The rear housing of a quadcopter, 2,000 a year, must hold its plugs and radios and come off by hand. Datum: craft's centre at ground level, x rearward. It mounts on two 5 mm posts at (77.5, ±12.1), between plates at z 12 and 34 that end at x 81; side-panel clips grip the same posts from z 24.1 to 27.1, and the panels' rear tabs lie in the housing's sides as far back as x 82.4, from z 22.2 to 30. An XT60 plug faces up at x 86, its flange seated at z 29.5 with screws at y ±10.6. Two SMA jacks, 6.35 mm thread and 8 mm hexagon, pass out at (101.3, ±13.9, 34.7), leaning 21.5° back and 21.5° out. An 18 x 18 x 6.4 mm satellite module needs open sky behind x 106, and an 11 x 18 x 3.5 mm receiver lies inside. A dipole with a 4 mm hub runs crosswise below at x 103.3, z 9, its stem pointing forward.

Openings face up, down, forward, sideways and along three leaning axes. A mould would need several slides, so I print the housing in PA12, which also flexes enough for snaps.

Two sleeves with 4.9 mm bores grip the 5 mm posts. A 0.6 mm slit in each lets it open, so the tail pushes on from above without screws. It lifts off by hand too, but only after the side panels and the top plate have been unscrewed: the plate covers the sleeves, and the panels' clips lock them. A window across both sleeves lets the panels' clips reach the posts.

The jacks pass through 3 mm walls, with hexagonal pockets inside that stop them turning while their nuts are tightened. The satellite module lies in a pocket on the rear slope, tipped 30°, and the receiver on a floor at z 13.3.

Below, two jaws 0.8 mm thick hold the dipole. Their 3.6 mm mouth opens 0.4 mm for the hub, a strain of about 2% over 4.8 mm. A slot round the stem stops it sliding sideways.

CAD program (FreeCAD, mm):

```python
"""Tail."""

import math
import FreeCAD as App
import Part
from FreeCAD import Vector

ARM_T = 6
DECK_T = 3
STANDOFF_D = 5
STANDOFF_L = 22
ARM_Z = 3
DECK_Z = ARM_Z + ARM_T
FLOOR_Z = DECK_Z + DECK_T
TOP_Z = FLOOR_Z + STANDOFF_L
POST_X, POST_Y = 24.8, 13.1
REAR_POST_X, REAR_POST_Y = 77.5, 12.1
FIT, MOULD_PLAY = 0.05, 0.15
CHIN_X = -70
DECK_EDGE = [(-50, 0, 6), (-53, 10.4, 3), (CHIN_X + FIT, 10.4, 1), (CHIN_X + FIT, 17.2, 1), (-48, 17.2, 20), (-25, 22.3, 1.5), (-22.5, 19, 2), (22.5, 19, 2),
             (26.5, 21.3, 2), (40, 18.4, 30), (59, 17, 30), (81, 16.3, 2)]
TOP_EDGE = [(-39.2, 17.2, 1), (-21, 16.9, 8), (-14, 14.7, 8), (14.5, 14.7, 5), (19, 16.9, 5), (29, 16.9, 8), (37, 14.2, 10), (64, 14.2, 10),
            (73, 16.3, 6), (81.2, 16.3, 3.5)]
SEAM_X = 73.8
PANEL_TAB = [(SEAM_X, 22.2), (74.8, 23.5), (82.4, 23.8), (82.4, 30), (SEAM_X, 30)]
CLIPS = [(-POST_X, POST_Y, 28.1), (POST_X, POST_Y, 28.1), (REAR_POST_X, REAR_POST_Y, 24.1)]  # a panel's three standoffs, and each clip's underside
CLIP_H = 3
CLIP_WALL = 1.2
BARB = 0.65
TAIL_WALL, TAIL_NECK, TAIL_FLOOR, TAB_SEAT_Y = 1.8, 8.6, 13.3, 15.9
TAIL_GRIP_D, TAIL_SLIT = STANDOFF_D - 0.1, 0.6  # its sleeves grip the rear standoffs, and are slit so that they push on by hand
TAIL_RIDGE, TAIL_SLOPE, TAIL_END = (106, 36.6), 30, 125.8
TAIL_ROWS = [(74, [(15.6, 7), (16.4, 12), (19.0, 23.3), (17.0, 33.6), (13, 36)]), (82, [(15.3, 6.4), (16.4, 12), (18.6, 23.5), (17.0, 33.8), (11, 36)]),
             (97, [(15.0, 6.2), (16.0, 12), (18.2, 23.5), (18.2, 34.2), (9.5, 36.6)]), (101, [(14.8, 11.5), (15.7, 13), (17.8, 23.5), (18.3, 34), (9.5, 36.6)]),
             (106, [(14.5, 11.5), (15.2, 13), (17.0, 23.5), (17.2, 33.6), (10.5, 36.6)]), (114, [(14.0, 11.5), (14.6, 13), (15.7, 22.5), (15.8, 29), (10.5, 32)]),
             (TAIL_END, [(12.6, 21.3), (13.0, 21.8), (13.5, 22.5), (13.3, 23.3), (10.5, 25.2)])]
TAIL_ROOM = [(81, 5, 13.6, 16.0, 33.5), (95, 5, 13.6, 16.0, 33.5), (95.2, 8, 13.6, 16.0, 33.5), (100.5, TAIL_FLOOR, 13.6, 15.8, 33.5),
             (106, TAIL_FLOOR, 13.2, 15.0, 33.5), (113.4, TAIL_FLOOR, 12.6, 13.8, 28.5), (119, 18, 12.0, 12.8, 25)]  # x, floor, half width low and high, ceiling
TAIL_FINS = [[(86, [(14.6, 33.8), (15.8, 33.4), (15.4, 34.2)]), (98.5, [(8, 35.5), (17.6, 33.6), (12.6, 38)])],
             [(90.8, [(4.6, 36), (6.4, 36), (5.5, 36.4)]), (101, [(1, 36.4), (11, 35), (9.6, 38.2)]), (105.6, [(0.6, 36.3), (10, 35), (6, 36.7)])]]
XT60_X = 86
XT60_L = 15.8
XT60_W = 8.2
XT60_FLANGE_Z, XT60_SCREW_Y = 29.5, 10.6
SMA_SEAT = (101.3, 13.9, 34.7)
SMA_LEAN = 21.5
SMA_WALL = 3
SMA_HOLE = 6.6
GPS_SIZE, GPS_H, GPS_ALONG = 18, 6.4, 11.6
DIPOLE_X = 103.3
DIPOLE_Z = 9
DIPOLE_HUB = 4
DIPOLE_STEM_D = 3.6
JAW_Y, JAW_W, JAW_T, JAW_ROOT, JAW_MOUTH, JAW_RELIEF = 10.5, 4, 0.8, 12.3, 3.6, 0.8  # two thin jaws hold it up
SIDES = (-1, 1)
REAR_POSTS = [(REAR_POST_X, j * REAR_POST_Y) for j in SIDES]


def outline(corners, z):
    """A face at z through corners (u, v, radius)."""
    points, arcs, edges = [Vector(u, v, z) for u, v, r in corners], [], []
    for k, (corner, here) in enumerate(zip(corners, points)):
        back, on = (points[k - 1] - here).normalize(), (points[(k + 1) % len(points)] - here).normalize()
        half = math.acos(back.dot(on)) / 2
        reach = corner[2] / math.tan(half)
        middle = here + (back + on).normalize() * (corner[2] / math.sin(half) - corner[2])
        arcs.append((here + back * reach, middle, here + on * reach))
    for a, b in zip(arcs, arcs[1:] + arcs[:1]):
        edges += [Part.Arc(*a).toShape(), Part.LineSegment(a[2], b[0]).toShape()]
    return Part.Face(Part.Wire(edges))


def grown(corners, by):
    """The outline moved outward by so much, inward if negative."""
    points = [Vector(u, v, 0) for u, v in corners]
    sense = math.copysign(1, sum(a.cross(b).z for a, b in zip(points, points[1:] + points[:1])))
    moved = []
    for k, here in enumerate(points):
        a, b = (here - points[k - 1]).normalize(), (points[(k + 1) % len(points)] - here).normalize()
        shift = Vector(a.y + b.y, -a.x - b.x, 0) * (sense * by / (1 + a.dot(b)))
        moved.append((here.x + shift.x, here.y + shift.y))
    return moved


def side(corners, y):
    """The face at y through corners (x, z)."""
    points = [Vector(x, y, z) for x, z in corners]
    return Part.Face(Part.makePolygon(points + points[:1]))


def across(corners, x):
    """The closed wire at x through corners (y, z)."""
    points = [Vector(x, y, z) for y, z in corners]
    return Part.makePolygon(points + points[:1])


def section(x, half):
    return across([*half, *((-y, z) for y, z in reversed(half))], x)


def placed(shape, placement):
    return shape.transformed(placement.toMatrix())


def antenna_seat(j):
    lean = math.tan(math.radians(SMA_LEAN))
    axis = Vector(lean, j * lean, 1).normalize()
    x_dir = Vector(0, 1, 0).cross(axis).normalize()
    return App.Placement(Vector(SMA_SEAT[0], j * SMA_SEAT[1], SMA_SEAT[2]), App.Rotation(x_dir, axis.cross(x_dir), axis, "ZXY"))


GPS_SEAT = (App.Placement(Vector(TAIL_RIDGE[0], 0, TAIL_RIDGE[1]), App.Rotation(Vector(0, 1, 0), TAIL_SLOPE))
            * App.Placement(Vector(GPS_ALONG, 0, 0.3 - GPS_H), App.Rotation()))


def xt60_outline(play=0.0):
    """The plug's section; the bevelled end is minus."""
    w, l = XT60_W / 2 + play, XT60_L / 2 + play
    return [(w, -l, 0.6), (w, l - 2.6, 1), (w - 2.6, l, 1), (2.6 - w, l, 1), (-w, l - 2.6, 1), (-w, -l, 0.6)]


def make_tail():
    room = Part.makeLoft([section(x, [(low, floor), (high, 22.5), (high - 1.2, top - 1.5), (high - 5, top)])
                          for x, floor, low, high, top in TAIL_ROOM], True, True)
    width = XT60_W + 2 * TAIL_WALL
    room = room.cut(Part.makeBox(width, 40, 10, Vector(XT60_X - width / 2, -20, XT60_FLANGE_Z)))
    size = GPS_SIZE + 2.6
    room = room.cut(placed(Part.makeBox(size, size, 12, Vector(-size / 2, -size / 2, -1.2)), GPS_SEAT))
    for j in SIDES:
        room = room.cut(placed(Part.makeCylinder(6, 10, Vector(0, 0, -SMA_WALL - 2)), antenna_seat(j)))

    tail = Part.makeLoft([section(*row) for row in TAIL_ROWS], True, True)
    for j in SIDES:
        tail = tail.fuse(placed(Part.makeCone(3.6, 5.1, 5, Vector(0, 0, -5)), antenna_seat(j)))
    for j in SIDES:  # faceted fins run up to each antenna's seat
        for facets in TAIL_FINS:
            tail = tail.fuse(Part.makeLoft([across([(j * y, z) for y, z in fin], x) for x, fin in facets], True, True))
    tail = tail.removeSplitter()
    for j in SIDES:
        tail = tail.cut(placed(Part.makeCylinder(5.2, 6), antenna_seat(j)))
    clip = side([(98.5, 12), (99, 6.3), (106.5, 6.8), (108.6, 9.5), (108.6, 12)], -14.5).extrude(Vector(0, 29, 0))  # the dipole's clip
    tail = tail.fuse(clip).removeSplitter()
    tail = tail.cut(room)

    tail = tail.cut(Part.makeBox(20, 50, 10, Vector(DECK_EDGE[-1][0] + 0.2 - 20, -25, FLOOR_Z - 10)))
    tail = tail.cut(Part.makeBox(20, 50, 10, Vector(TOP_EDGE[-1][0] + 0.2 - 20, -25, TOP_Z)))
    tail = tail.cut(Part.makeBox(9, 2 * TAIL_NECK, 30, Vector(REAR_POST_X - 4.5, -TAIL_NECK, FLOOR_Z)))
    sink = STANDOFF_D / 2 + 0.2
    for x, y in REAR_POSTS:
        tail = tail.cut(Part.makeCone(sink, 0, sink / math.tan(math.radians(30)), Vector(x, y, FLOOR_Z)))
        tail = tail.cut(Part.makeCylinder(TAIL_GRIP_D / 2, STANDOFF_L + 5, Vector(x, y, FLOOR_Z)))
        tail = tail.cut(Part.makeBox(5, TAIL_SLIT, STANDOFF_L, Vector(x - 5, y - TAIL_SLIT / 2, FLOOR_Z)))
    # lets the panels' rear clips through
    length, width, height = STANDOFF_D + 2 * (CLIP_WALL + BARB + MOULD_PLAY), 2 * TAB_SEAT_Y + 1, CLIP_H + 0.7
    tail = tail.cut(Part.makeBox(length, width, height,
                                 Vector(REAR_POST_X - length / 2, -width / 2, CLIPS[-1][2] + CLIP_H / 2 - height / 2)))
    for j in SIDES:
        tab = side(grown([(70, 22.2), *PANEL_TAB, (70, 30)], 0.2), j * TAB_SEAT_Y)
        tail = tail.cut(tab.extrude(Vector(0, j * 5, 0)))

    plug = outline(xt60_outline(0.2), XT60_FLANGE_Z - 1).extrude(Vector(0, 0, 12))
    plug.translate(Vector(XT60_X, 0, 0))
    tail = tail.cut(plug)
    for j in SIDES:
        tail = tail.cut(Part.makeCylinder(0.85, 5.1, Vector(XT60_X, j * XT60_SCREW_Y, XT60_FLANGE_Z)))

    corner = 4.15 / math.cos(math.radians(30))
    hexagon = [Vector(corner * math.cos(math.radians(60 * k)), corner * math.sin(math.radians(60 * k)), -SMA_WALL) for k in range(6)]
    key = Part.Face(Part.makePolygon(hexagon + hexagon[:1])).extrude(Vector(0, 0, -6))  # keys the jack
    for j in SIDES:
        tail = tail.cut(placed(Part.makeCylinder(SMA_HOLE / 2, 2 * SMA_WALL + 2, Vector(0, 0, -SMA_WALL - 1)), antenna_seat(j)))
        tail = tail.cut(placed(key, antenna_seat(j)))

    size = GPS_SIZE + 0.4
    tail = tail.cut(placed(Part.makeBox(size, size, 12, Vector(-size / 2, -size / 2, 0)), GPS_SEAT))
    tail = tail.cut(placed(Part.makeBox(13, 13, 4, Vector(-6.5, -6.5, -2)), GPS_SEAT))

    seat = DIPOLE_HUB / 2 + 0.1
    tail = tail.cut(Part.makeCylinder(seat, 40, Vector(DIPOLE_X, -20, DIPOLE_Z), Vector(0, 1, 0)))
    tail = tail.cut(Part.makeBox(2 * seat, 40, 5, Vector(DIPOLE_X - seat, -20, DIPOLE_Z - 5)))
    width = DIPOLE_STEM_D + 0.4
    tail = tail.cut(Part.makeBox(10, width, 12, Vector(DIPOLE_X - 10, -width / 2, DIPOLE_Z - 6)))  # for its stem and coax
    back, barb = DIPOLE_X + seat, DIPOLE_X - seat + JAW_MOUTH
    jaw = [(back, JAW_ROOT), (back, 8.3), (barb, 7.6), (barb, 7.4), (back + 0.1, 6.4), (back + JAW_T, 6.4), (back + JAW_T, JAW_ROOT)]
    width = JAW_W + 2 * JAW_RELIEF
    for j in SIDES:
        tail = tail.cut(Part.makeBox(JAW_T + 2 * JAW_RELIEF + 0.2, width, 8,
                                     Vector(back - JAW_RELIEF, j * JAW_Y - width / 2, JAW_ROOT - 8)))
    for j in SIDES:
        tail = tail.fuse(side(jaw, j * JAW_Y - JAW_W / 2).extrude(Vector(0, JAW_W, 0)))
    return tail.removeSplitter()


result = make_tail()
Part.show(result)
```
